The frame of a micro servo: motor and angle sensor enter from below, gears stand on top. 1,000,000 a year. x runs from the case middle away from the lead, z up from the servo's underside; mm.

- Covers meet it at z 5.3 and 15.8. The upper one is 20.7 x 10.1 inside, with screw columns of up to 1.55 radius.
- Passes a 23.3 x 12.7 opening with a 0.1 label each side.
- Motor at x 6.3: 10 across, 8 over flats along x, front at z 14.5, boss 3.6 x 0.9; 1.3 mN m.
- Sensor at x -5.3: 9.4 square, its -x corners cut by 3.2, top at z 13.9, bush 3.2 diameter, lugs 2.4 x 1.0 at y ±3.3.
- Gear pin at x 0.7: 1.2 diameter, foot at z 14.3, lowest gear at z 16.6.
- Board: top at z 8.0, x -10.2 to 2.0, 9.9 wide, its -x corners cut by 2.0.
- 1 mm screws at x ±9.7, y ±4.4.
- Axes within 0.05.

Three axes have to keep their places to 0.05 mm, so one moulding holds them all. ABS suits the volume and lets the seats crush onto their parts. A 1.3 mm deck carries octagonal holes 0.09 mm under the motor's boss and the sensor's bush, which centre both without play. The pin gets a square seat, 1.17 mm across, in a boss that ends 0.1 mm below the lowest gear.

Walls are 1.05 mm, and everything under the deck opens downward, with 0.5 degrees of draft on the walls, so a plain two-plate mould does. A partition against the motor's flat takes its torque, and its lower edge is a ledge for the board.

At the lead's end the screws run in closed columns with funnels. At the motor's end a screw passes 0.06 mm from the can, which leaves no room for a column wall, so it runs in an open channel. Lips 0.6 mm high locate the upper cover between its columns.

The model, in CadQuery:

```python
"""Middle case."""

import math
import cadquery as cq

CASE_L = 22.8
CASE_W = 12.2
WALL = 1.05
DECK_T = 1.3
PROUD = 0.1  # the middle case stands so far out at the lower seam, and leaves the motor 0.07 a side at the narrow end of its draft
CORNER_R = 0.6
INSIDE_R = 0.2
DRAFT = 0.5
LOWER_SEAM = 5.3
UPPER_SEAM = 15.8
DECK_Z = UPPER_SEAM - DECK_T
ROOM_L, ROOM_W = CASE_L - 2 * WALL, CASE_W - 2 * WALL
RIB_T = 1.15
LAP_PLAY = 0.05
LIP_H, LIP_SIDE_L, LIP_END_L = 0.6, 15.0, 5.0
LEAD_IN = 0.15
SCREW_INSET = 1.7
SCREW_HOLE_D = 1.1
SCREW_X, SCREW_Y = CASE_L / 2 - SCREW_INSET, CASE_W / 2 - SCREW_INSET
COLUMN_R = 1.55
ROOM_R = 0.5
CHANNEL_W, CHANNEL_L, FUNNEL_D = 1.3, 0.8, 1.5
STAGE_1 = (0.2, 9, 47, 2.34, 9.64)
STAGE_2 = (0.25, 10, 38, 3.19, 9.8)
STAGE_4 = (0.3, 9, 31, 3.53, 9.63)
OUTPUT_X = -5.3
PIN_X = OUTPUT_X + STAGE_4[0] * (STAGE_4[1] + STAGE_4[2]) / 2
MOTOR_X = PIN_X + STAGE_1[0] * (STAGE_1[1] + STAGE_1[2]) / 2
PIN_D = 1.2
PIN_Z = 14.3
PIN_BOSS_D = 3.6
RUN_PLAY, MOULDED_PLAY, END_PLAY, BREAK = 0.02, 0.1, 0.1, 0.1  # END_PLAY lies at each end of a gear
CRUSH, PIN_CRUSH = 0.09, 0.03
POT_BUSH_D = 3.2
POT_BOSS_D = 5.0
GEAR_A = dict(wheel=STAGE_1, pinion=STAGE_2, levels=(16.6, 16.7, 17.5, 19.5), bore=PIN_D + RUN_PLAY, spigot=2.7)
MOTOR_FLATS = 8.0
MOTOR_BOSS_D = 3.6
REST_GAP = 0.15
PARTITION_X = MOTOR_X - MOTOR_FLATS / 2 - RIB_T / 2 - LAP_PLAY
POT_W = 9.4
POT_TOP = 13.9
POT_LUG_L = 2.4
POT_LUG_T = 1.0
POT_LUG_Y = 3.3
BOARD_Z = 7.2
BOARD_T = 0.8
BOARD_TOP = BOARD_Z + BOARD_T


def plane_at(x, y, z):
    return cq.Workplane("XY", origin=(x, y, z))


def rounded(length, width, radius):
    return cq.Sketch().rect(length, width).vertices().fillet(radius)


def motor_bay(z, height, proud):
    """The inside of the case; its far end follows the motor's can."""
    end_x, side_y = ROOM_L / 2 + proud, ROOM_W / 2 + proud
    bay = (
        plane_at(0, 0, z)
        .moveTo(MOTOR_X, -side_y)
        .threePointArc((MOTOR_X + side_y, 0), (MOTOR_X, side_y))
        .lineTo(-end_x + ROOM_R, side_y)
        .tangentArcPoint((-end_x, side_y - ROOM_R), relative=False)
        .lineTo(-end_x, -side_y + ROOM_R)
        .tangentArcPoint((-end_x + ROOM_R, -side_y), relative=False)
        .close()
        .extrude(height, taper=DRAFT)
    )
    # The end wall cuts the round of the can short
    end_wall = plane_at(end_x - CASE_L, 0, z).rect(2 * CASE_L, 2 * CASE_W).extrude(height, taper=DRAFT)
    return bay.intersect(end_wall)


def screw_channel(z, side):
    """The motor leaves no room for a closed column: there the screw runs in a channel whose open side the can shuts."""
    inward = math.degrees(math.atan2(-side * SCREW_Y, MOTOR_X - SCREW_X))
    return (
        plane_at(SCREW_X, side * SCREW_Y, z)
        .transformed(rotate=(0, 0, inward))
        .center(CHANNEL_L / 2, 0)
        .slot2D(CHANNEL_L + CHANNEL_W, CHANNEL_W)
    )


def rib(x, y, z, length, width):
    return plane_at(x, y, z).rect(length, width)


pin_boss_top, pin_block_x = GEAR_A["levels"][0] - END_PLAY, OUTPUT_X + POT_W / 2 + REST_GAP

case = (
    plane_at(0, 0, LOWER_SEAM)
    .placeSketch(rounded(CASE_L + 2 * PROUD, CASE_W + 2 * PROUD, CORNER_R))
    .extrude(UPPER_SEAM - LOWER_SEAM, taper=DRAFT)
)

# Lips that locate the top cover
lips = (
    plane_at(0, 0, UPPER_SEAM)
    .rarray(1, ROOM_W - WALL - 2 * LAP_PLAY, 1, 2)
    .rect(LIP_SIDE_L, WALL)
    .rarray(ROOM_L - WALL - 2 * LAP_PLAY, 1, 2, 1)
    .rect(WALL, LIP_END_L)
    .extrude(LIP_H)
    .faces(">Z")
    .edges()
    .chamfer(LEAD_IN)
)
case = case.union(lips).cut(motor_bay(LOWER_SEAM, DECK_Z - LOWER_SEAM, PROUD))

# A partition at the motor's flat keeps it from turning; it and two screw columns with funnels are the board's ledges
case = case.union(
    rib(PARTITION_X, 0, DECK_Z, RIB_T, CASE_W - WALL).extrude(BOARD_TOP - DECK_Z, taper=DRAFT)
)
funnel_h = (FUNNEL_D - SCREW_HOLE_D) / 2 / math.tan(math.radians(60 / 2))
screw_hole = (
    cq.Workplane("XZ")
    .polyline(
        [
            (0, 0),
            (FUNNEL_D / 2, 0),
            (FUNNEL_D / 2, BOARD_TOP),
            (SCREW_HOLE_D / 2, BOARD_TOP + funnel_h),
            (SCREW_HOLE_D / 2, UPPER_SEAM),
            (0, UPPER_SEAM),
        ]
    )
    .close()
    .revolve(360, (0, 0, 0), (0, 1, 0))
)
for side in (-1, 1):
    channel = screw_channel(LOWER_SEAM, side).extrude(UPPER_SEAM - LOWER_SEAM, taper=DRAFT)
    column = plane_at(-SCREW_X, side * SCREW_Y, DECK_Z).circle(COLUMN_R).extrude(BOARD_TOP - DECK_Z, taper=DRAFT)
    case = case.cut(channel).union(column).cut(screw_hole.translate((-SCREW_X, side * SCREW_Y, 0)))

# The gear pin's boss stands on the deck; the block under it ends in the partition, clear of the motor
case = case.union(plane_at(PIN_X, 0, UPPER_SEAM).circle(PIN_BOSS_D / 2).extrude(pin_boss_top - UPPER_SEAM))
case = case.union(
    rib((pin_block_x + PARTITION_X) / 2, 0, DECK_Z, PARTITION_X - pin_block_x, PIN_D + 2 * WALL)
    .extrude(PIN_Z - WALL - DECK_Z, taper=DRAFT)
)

# The gear pin crushes the four flats of its seat.
case = case.cut(
    plane_at(PIN_X, 0, PIN_Z)
    .placeSketch(rounded(PIN_D - PIN_CRUSH, PIN_D - PIN_CRUSH, INSIDE_R))
    .extrude(pin_boss_top - PIN_Z)
)
case = case.cut(
    cq.Workplane(
        obj=cq.Solid.makeCone(
            PIN_D / 2 - BREAK,
            PIN_D / 2 + LEAD_IN,
            BREAK + LEAD_IN,
            pnt=cq.Vector(PIN_X, 0, pin_boss_top - BREAK - LEAD_IN),
        )
    )
)

# The motor's boss and the potentiometer's bush each crush the flats of an octagon, which centres them without play
case = case.union(plane_at(OUTPUT_X, 0, POT_TOP).circle(POT_BOSS_D / 2).extrude(DECK_Z - POT_TOP))
for x, d, z in ((MOTOR_X, MOTOR_BOSS_D, DECK_Z), (OUTPUT_X, POT_BUSH_D, POT_TOP)):
    flat = (d - CRUSH) / 2
    half = flat * math.tan(math.radians(22.5))
    octagon = (
        plane_at(x, 0, z)
        .polyline(
            [
                (flat, -half),
                (flat, half),
                (half, flat),
                (-half, flat),
                (-flat, half),
                (-flat, -half),
                (-half, -flat),
                (half, -flat),
            ]
        )
        .close()
        .extrude(UPPER_SEAM - z)
    )
    lead_in = cq.Solid.makeCone(d / 2 + LEAD_IN, d / 2 - LEAD_IN, 2 * LEAD_IN, pnt=cq.Vector(x, 0, z))
    case = case.cut(octagon).cut(cq.Workplane(obj=lead_in))

# Each of the potentiometer's lugs crushes a ridge at both ends of its window, which clocks it
x, y = POT_LUG_L / 2 + MOULDED_PLAY, POT_LUG_T / 2 + LAP_PLAY
end = [(x, -y), ((POT_LUG_L - CRUSH) / 2, 0), (x, y)]
for side in (-1, 1):
    case = case.cut(
        plane_at(OUTPUT_X, side * POT_LUG_Y, DECK_Z)
        .polyline(end + [(-u, -v) for u, v in end])
        .close()
        .extrude(DECK_T)
    )

result = case
```
